A desktop drawing robot has an electronics box behind a tilting housing. This part closes the box toward the housing. Measure x forward from the tilt axis, y to the left from the centre, z from the table; the tilt axis is at z = 51.

- Side plates at y = ±94, each with an M3 screw at x = -63, z = 52.
- Floor top at z = 9, with M3 screws from below at x = -64, y = ±60.
- A 3 mm lid must rest at z = 62; its front edge is at x = -60.3, but at x = -65.3 between y = -32 and 22. Ribs under it reach forward to x = -69.
- The tilting arm sweeps a radius of 57.5 about the tilt axis, and 62 between y = -32 and 22.
- Parts in the box reach forward to x = -71.
- A belt passes at y = -94 to -82, below z = 35; a lead at y = 86 to 94, below z = 19.
- Two lead bundles, 5 mm thick, pass at y = -33 and 30, z = 24. Each is tied down on the side that faces the housing, 14 mm further from the centre.
- Indoor use; 150 a year.

The part is a long wall with many local features and almost no load. At 150 a year a mould doesn't pay, so it is printed in PA12 powder, which needs no supports under the shelf or in the tie bridges.

The wall is 3 mm thick and stands at x = -68 to -65, clear of the 62 mm sweep and of the parts behind. Above it a shelf runs forward to x = -58. It carries the lid at z = 62, and a 2 mm rim hides the lid's edge with a 0.3 mm gap. The shelf would foul the wider sweep, so it is cut back to the wall between y = -32 and 22.

Lugs 10 mm long at both ends and two 9 mm bosses at the foot hold M3 heat-set inserts, since threads in nylon wear when the box is opened often. The bundles pass through 18 x 10 mm slots. Beside each, a small bridge with a 3 x 1.4 mm tunnel takes a cable tie.

The part is 187.4 mm long, lugs included, which leaves 0.3 mm at each side plate. A print of that length can come out 0.3%, or nearly 0.6 mm, too long; one drawn to the full 188 mm between the plates would then jam or bow. Shim washers at the lugs fill what gap is left.

The model, in CadQuery:

```python
"""Box front."""

import cadquery as cq

INSERT_LENGTH = {2: 3, 2.5: 4, 3: 5, 6: 8}
HALF_WIDTH, PLATE_T = 100, 6
INNER = HALF_WIDTH - PLATE_T
END = INNER - 0.3  # short of the side plates, as a print can come out 0.3% long
BOX_TOP = 65
BOX_FRONT = -58
FLOOR_Z = 3
FLOOR_T = 6
FLOOR_TOP = FLOOR_Z + FLOOR_T
BOX_WALL = 3
BOX_BOSS = 9
BOX_BOSS_LENGTH = 10
FRONT_SCREWS = [(-63, 52)]
LID_FRONT = -60
FRONT_WALL_X = -68  # set back, clear of the tilting arm's 62 mm sweep
LOBE_NOTCH = (-32, 22)  # y from and to: shelf and lid are cut back here for the arm's wider sweep
FRONT_FEET = [(-64, -60), (-64, 60)]
BELT_GATE, LEAD_GATE = ((-INNER, -82), (FLOOR_TOP, 35)), ((86, INNER), (FLOOR_TOP, 19))
LEAD_PORT_Y, LEAD_PORT_Z, LEAD_PORT = (-33, 30), 24, (18, 10)
SADDLE_Y = (-47, 44)
SADDLE = (7, 6, 3)
SADDLE_TUNNEL = (3, 1.4)


def block(xs, ys, zs):
    size = [abs(b - a) for a, b in (xs, ys, zs)]
    return cq.Workplane("XY").box(*size).translate((sum(xs) / 2, sum(ys) / 2, sum(zs) / 2))


shelf, face = BOX_TOP - BOX_WALL, FRONT_WALL_X + BOX_WALL
insert_d, insert_depth = 3 + 1, INSERT_LENGTH[3] + 3

section = [(FRONT_WALL_X, FLOOR_TOP), (face, FLOOR_TOP), (face, shelf - BOX_WALL), (BOX_FRONT, shelf - BOX_WALL), (BOX_FRONT, BOX_TOP),
           (LID_FRONT, BOX_TOP), (LID_FRONT, shelf), (FRONT_WALL_X, shelf)]
front = (
    cq.Workplane("XZ")
    .polyline(section)
    .close()
    .extrude(END, both=True)
    .edges("|Y")
    .edges(">X")
    .chamfer(1)
)

# Lugs with inserts at both ends
for x, z in FRONT_SCREWS:
    for s in (-1, 1):
        front = front.union(block(
            (face, x + BOX_BOSS / 2 - 0.5),
            (s * END, s * (END - BOX_BOSS_LENGTH)),
            (z - BOX_BOSS / 2, shelf - BOX_WALL),
        ))
side_holes = (
    cq.Workplane("XZ", origin=(0, -END, 0))
    .pushPoints(FRONT_SCREWS)
    .circle(insert_d / 2)
    .extrude(-insert_depth)
)
front = front.cut(side_holes).cut(side_holes.mirror("XZ"))

# Feet
feet = cq.Workplane("XY", origin=(0, 0, FLOOR_TOP)).pushPoints(FRONT_FEET)
front = front.union(feet.circle(BOX_BOSS / 2).extrude(BOX_BOSS_LENGTH))
front = front.cut(feet.circle(insert_d / 2).extrude(insert_depth))

# Gates and ports for the belt and the leads
for ys, zs in (BELT_GATE, LEAD_GATE):
    front = front.cut(block((FRONT_WALL_X, face), ys, zs))
ports = (
    cq.Workplane("YZ", origin=(FRONT_WALL_X, 0, 0))
    .pushPoints([(y, LEAD_PORT_Z) for y in LEAD_PORT_Y])
    .slot2D(*LEAD_PORT)
    .extrude(BOX_WALL)
)
front = front.cut(ports)

# Bridges that a cable tie passes under
saddles = cq.Workplane("YZ", origin=(face, 0, 0)).pushPoints([(y, LEAD_PORT_Z) for y in SADDLE_Y])
front = front.union(saddles.rect(SADDLE[0], SADDLE[1]).extrude(SADDLE[2]))
front = front.cut(saddles.rect(SADDLE_TUNNEL[0], SADDLE[1]).extrude(SADDLE_TUNNEL[1]))

front = front.cut(block((face, BOX_FRONT), LOBE_NOTCH, (shelf - BOX_WALL, BOX_TOP)))

result = front
```
